Seven contacts drop into a connector nose from behind. This part keeps them there when a car's pins push back, 80 N in all.

Datum: the nose's back plane, z toward the cable.

- Power contacts at (0, 0), (±16, 0), (±8, -13.9): collar 11.5 mm, crimp barrel 6 mm. Pilots at (±8, 11.2): collar 7, barrel 3. Barrels run 14 mm behind the collars and may bulge from crimping.
- Collar backs lie at z 0, the centre one at -2, in round walls bored 0.2 mm larger that rise to z 4.
- Screws of 2.9 mm pass at (±19, ±11), from nose bosses ending at z 4 to handle bosses starting at z 21.
- Room: 61 mm wide, 23.5 above and 30.5 below centre.
- 400 V: at least 10 mm over surfaces between collars and 7 mm to the screws.
- It is threaded over the wires before potting. 20,000 a year.

The part must insulate, stay stiff beside warm contacts and bridge 17 mm between nose and handle. Glass-filled, flame-retardant nylon, injection moulded, does all three.

A 2.5 mm plate lies on the nose's round walls. From it a spigot reaches down to each collar, 0.2 mm smaller than the collar, and the centre one is 2 mm longer. Holes of 7 and 4 mm run through, 1 mm over the barrels, so the part slides over them after crimping.

The spigots let the walls stand full height. Between two power collars the surface path is 4 up, 4.3 across and 4 down, 12.3 mm. To the nearest screw it is about 8 mm.

Four hollow posts reach z 21 and stand against the handle's bosses, so the pins' 80 N goes into the handle at 20 N a post. The screws pass through them. Curved webs, 2.2 mm thick, tie the posts in pairs and keep them upright.

The part in FreeCAD (millimetres):

```python
"""Contact retainer."""

import FreeCAD as App
import Part
from FreeCAD import Vector
from math import radians, sqrt, tan

THIN = 2.5
DRAFT = 1
FINE_DRAFT = 0.6
SMALL_CLEAR = 3.2
SMALL_BOSS = 6
WELL_D = 51.8
WELL_FLAT = 18.9
POWER_PINS = {"PE": (0, 0), "L1": (-16, 0), "L2": (-8, -13.9), "L3": (8, -13.9), "N": (16, 0)}
PILOT_PINS = {"CP": (8, 11.2), "PP": (-8, 11.2)}
POWER = dict(collar=11.5, barrel=6)
SIGNAL = dict(collar=7, barrel=3)
EARTH_LEAD = 2  # earth makes first and the pilots last
CONTACTS = [((*pin, -EARTH_LEAD * (net == "PE")), size) for pins, size in ((POWER_PINS, POWER), (PILOT_PINS, SIGNAL)) for net, pin in pins.items()]
CRIMP_ROOM = 1
BARRIER_H = 4
BRACE_RS = (22, 24.2)
NOSE_SCREWS, POST_Z = [(x, y) for x in (-19, 19) for y in (-11, 11)], 21


def posts(places, d, root, tip, draft=DRAFT):
    """Drafted round bosses, d across at the tip."""
    h = abs(tip - root)
    axis = Vector(0, 0, 1 if tip > root else -1)
    return [Part.makeCone(d / 2 + h * tan(radians(draft)), d / 2, h, Vector(x, y, root), axis) for x, y in places]


def type2(grow, z):
    """The Type 2 well's outline, flat up."""
    r = WELL_D / 2 + grow
    y = WELL_FLAT + grow
    x = sqrt(r**2 - y**2)
    left, right = Vector(-x, y, z), Vector(x, y, z)
    arc = Part.Arc(left, Vector(0, -r, z), right).toShape()
    flat = Part.LineSegment(right, left).toShape()
    return Part.Face(Part.Wire([arc, flat]))


def braces(z0, z1):
    """Drafted arcs between the posts, their ends buried in the bosses."""
    inner, outer = BRACE_RS
    h = z1 - z0
    inset = h * tan(radians(FINE_DRAFT))
    base = Vector(0, 0, z0)
    ring = Part.makeCone(outer, outer - inset, h, base).cut(Part.makeCone(inner, inner + inset, h, base))
    ring.rotate(Vector(0, 0, 0), Vector(0, 0, 1), 90)  # keeps the seams off the arcs
    width = 2 * NOSE_SCREWS[-1][1] - 1
    return ring.common(Part.makeBox(WELL_D, width, h, Vector(-WELL_D / 2, -width / 2, z0))).Solids


back = BARRIER_H + THIN
plate = type2(1, BARRIER_H).extrude(Vector(0, 0, THIN))

bosses = []
holes = []
for (x, y, z), size in CONTACTS:  # a spigot reaches down to each collar
    bosses += posts([(x, y)], size["collar"] - 0.2, BARRIER_H, z, FINE_DRAFT)
    holes += posts([(x, y)], size["barrel"] + CRIMP_ROOM, z, back, FINE_DRAFT)
bosses += posts(NOSE_SCREWS, SMALL_BOSS, back, POST_Z)
bosses += braces(back, POST_Z - 2)  # braces each pair of posts
holes += posts(NOSE_SCREWS, SMALL_CLEAR, BARRIER_H, POST_Z, FINE_DRAFT)

result = plate.multiFuse(bosses).removeSplitter().cut(holes).removeSplitter()
Part.show(result)
```
